- Shows the state lamps of a small drone through a triangular window in its white cover. With the lamps off, the electronics behind shouldn't be seen.
- z = 0 is the cover's underside at the window; the cover is 1.1 mm thick there.
- The window is an isosceles triangle, 4.4 mm across its base and 3.8 mm long to the sharp corners, cut 0.05 mm larger on every side. Its corners are rounded to 0.3 mm.
- The lens is fitted from below, before the cover goes on the frame.
- The frame's roof begins at z = -0.2. It has a matching opening whose sides lie 1.5 mm outside the triangle.
- The lamps' circuit board lies at z = -3.9.
- A fingertip may push on it from above. 30,000 a year.

A finger can push this lens inward, and nothing stands under it, so the joint must hold it up. I give it a wide flange to bond against the cover's underside.

The lens is one moulding in smoked polycarbonate: the tint hides the board, and the lamps still shine through. The upper part is the triangle itself, 1.1 mm high, so it ends flush with the cover and collects no dirt. The flange is 1 mm thick and reaches 0.9 mm past the triangle all round. It sits in the roof's opening with 0.6 mm free at its edge. That gap also takes the gate's mark, which I put on the flange's rear edge, out of sight.

The mould parts at the flange's underside, so no parting line crosses the visible top. All 2.1 mm of the sides then stand in one half of the mould, and straight sides would scrape along the steel for that whole height as the lens comes out. So they have 1° of draft, narrowing toward the top, which takes 0.02 mm off each side of the triangle and of the flange.

The part in FreeCAD (millimetres):

```python
"""Status lens, in the drone's axes: x runs to the nose, and the cover's underside, z = 0 in the brief, is at z = 36.2 here."""

import math

import FreeCAD as App
import Part
from FreeCAD import Vector

WALL = 1.0
SADDLE_TOP = 37.5
SEAT_TOP = 38.6
DISH_Z = 37.3
STATUS_WINDOW = [(-22, 2.2, 0.2), (-18.2, 0, 0.2)]
STATUS_FLANGE = 0.9
STATUS_DRAFT = 1.0  # all the sides leave one half of the mould, so both steps narrow toward the top


def outline(corners, z, grow=0.0, inset=0.0):
    """A convex, clockwise polygon of (x, y, corner radius) at height z, its sides moved out by grow, with a radius of at least 0.3, then in by inset."""
    points = [Vector(x, y, z) for x, y, _ in corners]
    arcs = []
    for k, point in enumerate(points):
        a = (point - points[k - 1]).normalize()
        b = (points[(k + 1) % len(points)] - point).normalize()
        out_a, out_b = Vector(-a.y, a.x, 0), Vector(-b.y, b.x, 0)
        out = out_a + out_b
        radius = max(corners[k][2] + grow, 0.3)
        centre = point + out * ((grow - radius) / (1 + a.dot(b)))
        radius -= inset
        arcs.append((centre + out_a * radius, centre + out.normalize() * radius, centre + out_b * radius))
    edges = []
    for k, (start, middle, end) in enumerate(arcs):
        edges.append(Part.Arc(start, middle, end).toShape())
        edges.append(Part.LineSegment(end, arcs[(k + 1) % len(arcs)][0]).toShape())
    return Part.Wire(edges)


def both_sides(half):
    return [*half, *[(c[0], -c[1], *c[2:]) for c in half[::-1] if c[1]]]


def block(corners, wide, narrow, lean, grow=0.0):
    """The outline at height wide, drafted in toward height narrow."""
    inset = abs(narrow - wide) * math.tan(math.radians(lean))
    return Part.makeLoft([outline(corners, wide, grow), outline(corners, narrow, grow, inset)], True, True)


underside = DISH_Z - (SEAT_TOP - SADDLE_TOP)
window = block(both_sides(STATUS_WINDOW), underside, DISH_Z, STATUS_DRAFT)
flange = block(both_sides(STATUS_WINDOW), underside - WALL, underside, STATUS_DRAFT, STATUS_FLANGE)
lens = window.fuse(flange).removeSplitter()

result = lens
Part.show(result)
```
